Close the rear end of a 16 H7 air cylinder so that a fitter can open it again with ring pliers. All distances run forward from the front face of the 18 × 1 DIN 472 retaining ring that holds the closure in.

The bore widens to 18 mm from 1.1 mm rearward. Ahead of that step, a 30° lead-in for the seal narrows it from 16.8 mm to 16 mm, which it reaches at 1.8. A 13.2 × 1.5 O-ring makes the seal. The piston's rear face comes to rest at 4.8, stopped by a rubber ring 11.5 mm in diameter and 1 mm thick that your part must carry and keep centred. A 1.2 mm air hole enters the bore wall with its centre at 4.5; it must be able to feed the space behind the piston.

Pressure is 7 bar, with a proof test at 10.5 bar, which pushes the closure against the ring with 211 N. The piston also lands on it, then presses with up to 121 N. Production is 2,000 a year, for a dry hall at up to 80 °C.

The retaining ring is made for an 18 mm hole and the seal runs in a 16 mm bore, so the cap is stepped: a 15.95 mm plug and a 17.9 mm flange, 0.9 mm thick, that bears on the ring. The flange has 0.2 mm of end play in its seat, and air pressure takes it up against the ring.

At 4.3 mm long, the cap ends 0.5 mm short of the resting piston. The air hole straddles that gap and feeds it. A pocket 12 mm wide and 0.5 mm deep centres the rubber ring and lets half its thickness stand out as the stop. Rubber-toughened cyanoacrylate bonds the ring to the pocket's floor; loose, it could drop out when the piston moves away.

The O-ring groove is 13.6 mm in diameter and 1.9 mm wide. It leaves 1.2 mm for the 1.5 mm cord, a 20% squeeze, which suits a seal that does not slide. A 0.3 mm chamfer leads the plug into the bore.

I turn the cap from 6061-T6 bar and anodise it. With the retaining ring out, low-pressure air through the air hole eases it out. The fitter holds a cloth over the end to catch it, because it can fly.

The part in FreeCAD (millimetres):

```python
"""Rear cap. z = 0 is its front face, 4.3 mm ahead of the retaining ring's front face; z runs rearward."""

import FreeCAD as App
import Part
from FreeCAD import Vector

BODY_L = 42.5
ROD_SEAL_W = 2
ROD_SEAL_X = 17.3
SEAL_FLOAT = 0.2  # play of the rod seal in its pocket, along the bore
BUSH_L = 4
RING_T = 1
RING_LIP = 1.5
RING_X = BODY_L - RING_LIP - RING_T
STROKE = 4.6
BREAK = 0.2  # edge break
LEAD = 0.3  # lead-in chamfer
BUMPER_T = 1
PISTON_LAND = 1.1
PISTON_HUB_L = 1.5
PISTON_GROOVE_W = 2.4
PISTON_L = PISTON_HUB_L + 2 * PISTON_LAND + PISTON_GROOVE_W
CAP_D, CAP_FLANGE_D, CAP_FLANGE_T = 15.95, 17.9, 0.9
CAP_LAND, CAP_GROOVE_D, CAP_GROOVE_W = 0.8, 13.6, 1.9
CAP_POCKET_D, CAP_POCKET_DEPTH = 12, 0.5  # seat of the bumper, with room to bulge
BUSH_X = ROD_SEAL_X + ROD_SEAL_W + SEAL_FLOAT
BUMPER_X = BUSH_X + BUSH_L + STROKE
PISTON_X = BUMPER_X + BUMPER_T
PISTON_BACK_X = PISTON_X + PISTON_L
CAP_X = PISTON_BACK_X + BUMPER_T - CAP_POCKET_DEPTH
CAP_L = RING_X - CAP_X


def half_section(*points):
    """Section of a round piece from (radius, z) corners, to revolve about z."""
    corners = [Vector(r, 0, z) for r, z in points]
    return Part.Face(Part.makePolygon(corners + corners[:1]))


plug, groove, flange = CAP_D / 2, CAP_GROOVE_D / 2, CAP_FLANGE_D / 2
groove_end, flange_z = CAP_LAND + CAP_GROOVE_W, CAP_L - CAP_FLANGE_T
section = half_section((0, 0), (plug - LEAD, 0), (plug, LEAD), (plug, CAP_LAND), (groove, CAP_LAND), (groove, groove_end),
                       (plug, groove_end), (plug, flange_z), (flange - BREAK, flange_z), (flange, flange_z + BREAK),
                       (flange, CAP_L - BREAK), (flange - BREAK, CAP_L), (0, CAP_L))
cap = section.revolve(Vector(0, 0, 0), Vector(0, 0, 1), 360)
cap = cap.cut(Part.makeCylinder(CAP_POCKET_D / 2, CAP_POCKET_DEPTH))

result = cap
Part.show(result)
```
